Cover the belt drive at the rear of a slide table. Fingers and tools must stay out, yet a technician must be able to turn the motor by screwdriver with the cover on.

x = 0 is the housing's rear face, y = 0 the table's centre line, z = 0 the mounting face. The housing spans y = -25 to 47.5 and z = 0 to 37, with stepped corners. Two 15 mm pulleys turn at (y, z) = (-12, 24.5) and (22.5, 18.5), and reach x = 11.9. The motor shaft has a slotted end at x = 11.5.

Two 5 mm leads come out at y = 41, z = 15 and 20. They end in a connector larger than any sensible opening, and the cover must still come off for a belt change. A soft grommet will close the outlet.

M2.5 threads are at (-20.5, 8.5) and (43, 28.5). The table passes overhead at z = 37.5. Stay within x = 25. Yearly need: 3,000.

This is a thin shell with wells and openings, so it is moulded in PC-ABS with 1.6 mm walls, opening toward the housing.

A depth of 16.5 mm leaves 3 mm between the pulleys and the flat back. The tightest spots are the near bevel and the inner step along the top of the back, which each clear the rim of the pulley at y = -12 by only 0.6 mm. The rear corners are bevelled, and the leads leave through the far bevel in a window 7.2 × 12 mm.

A closed window would trap the cover on its leads. A notch 5.4 mm high therefore runs from the rim to the window, and the 5 mm leads slip through it one after the other. Its sides lean 3 degrees, because the mould's halves shut on each other there.

A 4 mm hole in line with the motor shaft admits a screwdriver but no finger.

The two screws sit at the bottom of 5.4 mm wells with a 2 mm floor, so short screws reach the housing. Each well's boss grows out of its corner, which supports it and lets the mould release.

The model, in build123d:

```python
"""Pulley cover."""

import math
from build123d import *

CLEARANCE = {2: 2.2, 2.5: 2.9, 3: 3.4, 4: 4.5, 5: 5.5}
DRAFT, SHUT_OFF = 1, 3  # degrees: the bosses lean by the first, the sides by 0.7 of it, and the notch, where the mould's halves shut on each other, by the second
UP = (Align.CENTER, Align.CENTER, Align.MIN)
BODY_H = 37
NEAR = -25
FAR = 47.5
CORNER = [(5, 0), (3.6, 0.9), (2.8, 3.3), (1, 3.7), (0, 4.9)]  # in from the side, in from top or underside
SCREW_Y = -12
SCREW_Z = 24.5
FRONT_SCREWS = [(-20.5, 8.5), (43, 8.5), (43, 28.5)]
REAR_SCREWS = [FRONT_SCREWS[0], FRONT_SCREWS[2]]
TEETH = 20
BELT_PITCH = 2
BELT_TEETH = 55
CENTRES = (BELT_TEETH - TEETH) * BELT_PITCH / 2
MOTOR_Z = 18.5
BELT_SLOPE = math.degrees(math.asin((SCREW_Z - MOTOR_Z) / CENTRES))
MOTOR_Y = SCREW_Y + CENTRES * math.cos(math.radians(BELT_SLOPE))
COVER_L = 16.5
COVER_WALL = 1.6
COVER_SEAT = 2
WELL_D = 5.4
COVER_BEVEL, NEAR_BEVEL_Y, FAR_BEVEL_Y = 10.5, -17, 36.9  # the corners are bevelled from this x to these y
COVER_INSIDE = [(5.6, 1.6), (4.9, 2), (4.1, 4.7), (1.9, 5.2), (COVER_WALL, 5.6)]
LEAD_D, LEAD_Y, LEAD_Z = 5, 41, 17.5
WINDOW, OVERRIDE_D = (7.2, 12), 4  # the grommet's window, and the hole through which a screwdriver turns the motor
BACK_PANEL, BACK_PANEL_Y = (20, 7, 0.3), 4  # the sunk field in the cover's back


def outline(points):
    """A face through (u, v) corners; a third number rounds that corner."""
    clockwise = sum(a[0] * b[1] - a[1] * b[0] for a, b in zip(points, points[1:] + points[:1])) < 0
    with BuildSketch() as face:
        Polygon(*[p[:2] for p in (points[::-1] if clockwise else points)], align=None)
        for u, v, radius in (p for p in points if len(p) == 3):
            fillet(face.vertices().sort_by_distance((u, v, 0))[0], radius)
    return face.sketch


def along_x(x, y, z, way=1):
    """A place whose z axis points along the stroke and whose x axis lies across it."""
    return Location(Plane((x, y, z), x_dir=(0, 1, 0), z_dir=(way, 0, 0)))


def stepped(corner=CORNER):
    """The four stepped corners of the body's section, anticlockwise from the far foot."""
    return ([(FAR - u, v) for u, v in corner], [(FAR - u, BODY_H - v) for u, v in reversed(corner)],
            [(NEAR + u, BODY_H - v) for u, v in corner], [(NEAR + u, v) for u, v in reversed(corner)])


def cover_plan(inset):
    """The bevelled back of the pulley cover seen from above, so far inside its skin; the bevels run on past its sides."""
    points = []
    for side, y in ((NEAR, NEAR_BEVEL_Y), (FAR, FAR_BEVEL_Y)):
        slope = (side - y) / (COVER_L - COVER_BEVEL)
        shift = inset * math.hypot(1, 1 / slope)
        points.append([(x, y + slope * (COVER_L - x - shift)) for x in (-1, COVER_L - inset)])
    return points[0] + points[1][::-1]


def cover_shape(corner):
    rows = [(v, u) for u, v in corner]
    rows = [(rows[0][0] - 1, rows[0][1] + 1.5)] + rows[1:]
    rows += [(BODY_H - z, inset) for z, inset in reversed(rows)]
    with BuildPart() as shape:
        loft([Plane.XY.offset(z) * outline(cover_plan(inset)) for z, inset in rows], ruled=True)
        extrude(Plane.YZ * outline(sum(stepped(corner), [])), COVER_L + 1, taper=DRAFT * 0.7, mode=Mode.INTERSECT)
    return shape.part


def cover_room():
    """What the pulley cover encloses, less its two screw bosses."""
    with BuildPart() as room:
        add(cover_shape(COVER_INSIDE))
        with Locations(*[along_x(0, y, z) for y, z in REAR_SCREWS]):
            Cone(WELL_D / 2 + 1.2, WELL_D / 2 + 1.5, COVER_L, align=UP, mode=Mode.SUBTRACT)
        for y, z in REAR_SCREWS:  # each boss grows out of its corner
            out_y, out_z = math.copysign(5, y), math.copysign(5, z - BODY_H / 2)
            with BuildSketch(Plane.YZ.offset(COVER_L)):
                with Locations((y + out_y, z + out_z / 5)):
                    Rectangle(10, 6)
            extrude(amount=-COVER_L, taper=DRAFT, mode=Mode.SUBTRACT)
    return room.part


def lead_notch():
    """The notch from the pulley cover's rim to its window, which lets the cover come off the leads."""
    with BuildPart() as notch:
        with BuildSketch(Plane.YZ):
            with Locations((FAR, LEAD_Z)):
                Rectangle(2 * (FAR - LEAD_Y), LEAD_D + 0.4)
        extrude(amount=COVER_L, taper=-SHUT_OFF)
    return notch.part


with BuildPart() as cover:  # x = 0 lies on the body
    add(cover_shape(CORNER))
    add(cover_room(), mode=Mode.SUBTRACT)
    with Locations(*[along_x(COVER_SEAT, y, z) for y, z in REAR_SCREWS]):
        Cone(WELL_D / 2, WELL_D / 2 + 0.3, COVER_L, align=UP, mode=Mode.SUBTRACT)
        Cylinder(CLEARANCE[2.5] / 2, 2 * COVER_SEAT, mode=Mode.SUBTRACT)
    with Locations(along_x(COVER_L, MOTOR_Y, MOTOR_Z)):
        Hole(OVERRIDE_D / 2, 2 * COVER_WALL)
    with BuildSketch(Plane.YZ.offset(COVER_L)):
        with Locations((BACK_PANEL_Y, BODY_H / 2)):
            RectangleRounded(*BACK_PANEL[:2], 1)
    extrude(amount=-BACK_PANEL[2], mode=Mode.SUBTRACT)
    with BuildSketch(Plane.YZ.offset(COVER_BEVEL - 2)):
        with Locations((LEAD_Y, LEAD_Z)):
            RectangleRounded(*WINDOW, 1)
    extrude(amount=COVER_L, taper=-0.6, mode=Mode.SUBTRACT)
    add(lead_notch(), mode=Mode.SUBTRACT)

result = cover.part
```
